Between a survey boat's hatch coaming and its lid, this seal must keep out spray and short immersion, through years of sun, salt and opening by hand. It lies on a flat rim 20.5 mm wide round an opening that, from the middle of its aft edge, has half widths of 103 mm up to 127 mm forward, 86 mm at 302 and 56 mm at 352, and ends at 359 mm; the lid's flat plate closes to 3 mm above the rim. Four M6 studs pass down through the rim into blind inserts bonded under it, 116 mm either side at 19 mm forward and 103 mm either side at 286 mm, and water must not follow them into the boat; 300 seals are needed a year.

Formed shells aren't flat to a tenth, so the seal must be soft and follow them at low force. I choose closed-cell EPDM sponge, which stands sun and salt and doesn't soak up water.

It is 4 mm thick. Closed to 3 mm it is squeezed by 25 %, and the knobs can take it further where the rim is low. One ring is cut from sheet, with no joint to leak.

The ring is 19.5 mm wide: it starts at the outer edge of the flat and stops 1 mm short of the opening, so nothing hangs into the hatch. The studs pass through the ring itself, in holes of 5.6 mm that hug the 6 mm thread. Inboard of each hole more than 8 mm of unbroken sponge remains, so water that creeps down a stud still meets a seal.

The model, in CadQuery:

```python
"""Hatch gasket. The middle of the opening's aft edge lies at y = 172, and y runs forward; z = 0 is the face on the rim."""

import math
import cadquery as cq

LID = [(135, 140, 38), (135, 300, 1200), (121, 485, 150), (76, 553, 36), (0, 567, 240)]
OPENING_INSET = 32
HATCH_GASKET_T, HATCH_GASKET_INSET, STUD_HOLE = 4, 11.5, 5.6  # squeezed by a quarter, and further by the knobs
KNOBS = [(s * x, y) for x, y in ((116, 191), (103, 458)) for s in (-1, 1)]


def bends(half, inset=0.0):
    """An outline that is symmetric about x = 0, moved in: the start, middle and end of the arc at each corner, anticlockwise."""
    ring = [*half, *((-x, y, r) for x, y, r in half[::-1] if x)]
    points = [cq.Vector(x, y) for x, y, _ in ring]
    arcs = []
    for before, corner, after, (*_, radius) in zip(points[-1:] + points[:-1], points, points[1:] + points[:1], ring):
        a, b = (corner - before).normalized(), (after - corner).normalized()
        inward = (b - a).normalized()
        centre = corner + inward * (radius / math.cos(a.getAngle(b) / 2))
        radius -= inset
        arcs.append((centre + cq.Vector(a.y, -a.x) * radius, centre - inward * radius, centre + cq.Vector(b.y, -b.x) * radius))
    return arcs


def plan(half, inset=0.0):
    """That outline as a closed wire on the XY plane."""
    arcs = [[(p.x, p.y) for p in arc] for arc in bends(half, inset)]
    outline = cq.Workplane("XY").moveTo(*arcs[-1][2])
    for start, middle, end in arcs:
        outline = outline.lineTo(*start).threePointArc(middle, end)
    return outline.close()


gasket = (
    plan(LID, HATCH_GASKET_INSET)
    .extrude(HATCH_GASKET_T)
    .cut(plan(LID, OPENING_INSET - 1).extrude(HATCH_GASKET_T))
    .cut(cq.Workplane("XY").pushPoints(KNOBS).circle(STUD_HOLE / 2).extrude(HATCH_GASKET_T))
)

result = gasket
```
